A robot's eye, 200 a year, seen from arm's length: it must look like a white eyeball and hold a 12 mm camera, whose front completes the ball. It pans ±30° about an upright 2 mm pin through its centre. The pin is glued into the eye and turns in a 2.2 mm hole in a finger of the eye frame, 4 mm thick and 5 wide, that reaches the centre from behind at mid-height. A bar that moves both eyes together runs below, its top face 8.3 mm under the centre, and takes a 2 mm pin 16 mm behind it. The bar pushes with up to 38 N. In front, the eyelid sweeps round at an inside radius of 13.5 mm. The camera's back lies 7 mm ahead of the centre, and its lead, with contacts that need a 2.5 mm way, leaves to the rear.

The surface is what people look at, so I print it in white resin, which comes out smoother than sintered nylon. The ball has a radius of 13 mm, which leaves the lid 0.5 mm.

A 12.1 mm bore from the front takes the camera. The back is cut off flat 7 mm behind the centre. From there a wedge-shaped slot, 4.6 mm high, opens 33° to each side, so the finger reaches the pin and clears the walls over the whole pan.

Under the slot a lever 3 mm thick and 5.5 wide runs back to the bar's pin. At 38 N, 9 mm from its root, the stress is 38 × 9 / 15 = 23 MPa, fair for resin even if one eye takes it all.

The lead's way runs off-centre, past the upright pin. It leaves thin walls, and these are the weak spot, so the pin holes are opened by hand and not forced.

The way leaves the floor of the camera's bore 3.2 mm aside of the centre and 3.5 mm above it. Its mouth reaches 6.0 mm from the bore's axis, just inside the wall at 6.05. From 4.5 mm above the centre, that wall would cover part of the mouth and leave 1.8 mm of the 2.5 the contacts need. A level way at 3.5 mm would break into the slot, so it climbs 10° to the rear, which keeps it about 1 mm off.

The model, in CadQuery:

```python
"""Eyeball."""

import math
import cadquery as cq

GLUE = 0.1
EYE_R = 13
IRIS_D = 12
IRIS_BACK = -7
CRANK = 16
PLAY = 0.3
PIN_D = 2
CAMERA_WAY, CAMERA_WAY_AT = 2.5, (3.2, IRIS_BACK, 3.5)  # the lead's crimped contacts pass the eyeball before their housing goes on
CAMERA_WAY_RISE = 10  # degrees; the way starts inside the camera's bore and climbs clear of the slot
EYE_LEVER = (-8, -5)
FINGER_T = 4


def pivot(at, d, depth):
    """A hole for a pin. It prints small, and is opened to size with a hand drill at the bench."""
    return cq.Workplane("XY", origin=at).circle(d / 2).extrude(depth)


def make_eyeball():
    slot = FINGER_T / 2 + PLAY
    lever_t = EYE_LEVER[1] - EYE_LEVER[0]
    rise = math.radians(CAMERA_WAY_RISE)
    mouth, rearward = cq.Vector(CAMERA_WAY_AT), cq.Vector(0, math.cos(rise), math.sin(rise))

    front = cq.Workplane("XY", origin=(0, 7, 0)).box(4 * EYE_R, 2 * EYE_R, 4 * EYE_R, centered=(True, False, True))
    lever = (
        cq.Workplane("XY", origin=(0, (4 + CRANK) / 2, EYE_LEVER[0]))
        .slot2D(CRANK - 4 + 5.5, 5.5, 90)
        .extrude(lever_t)
    )
    finger_slot = (
        cq.Workplane("XY")
        .polyline([(0, -5.6), (14, 16), (-14, 16)])
        .close()
        .extrude(slot, both=True)
        .edges("|Z")
        .edges("<Y")
        .fillet(3)
    )
    pin = cq.Workplane("XY", origin=(0, 0, -8)).circle((PIN_D + GLUE) / 2).extrude(EYE_R + 8)

    # camera and its lead, whose way is cut from 1 mm ahead of the floor to open fully
    camera = cq.Workplane("XZ", origin=(0, IRIS_BACK, 0)).circle((IRIS_D + GLUE) / 2).extrude(2 * EYE_R + IRIS_BACK)
    lead = (
        cq.Workplane(cq.Plane(origin=mouth - rearward, xDir=(1, 0, 0), normal=rearward))
        .circle(CAMERA_WAY / 2)
        .extrude(2 * EYE_R + 1)
    )

    return (
        cq.Workplane("XZ")
        .sphere(EYE_R)
        .cut(front)
        .union(lever)
        .cut(finger_slot)
        .cut(pin)
        .cut(pivot((0, CRANK, EYE_LEVER[0]), PIN_D, lever_t))
        .cut(camera)
        .cut(lead)
    )


result = make_eyeball()
```
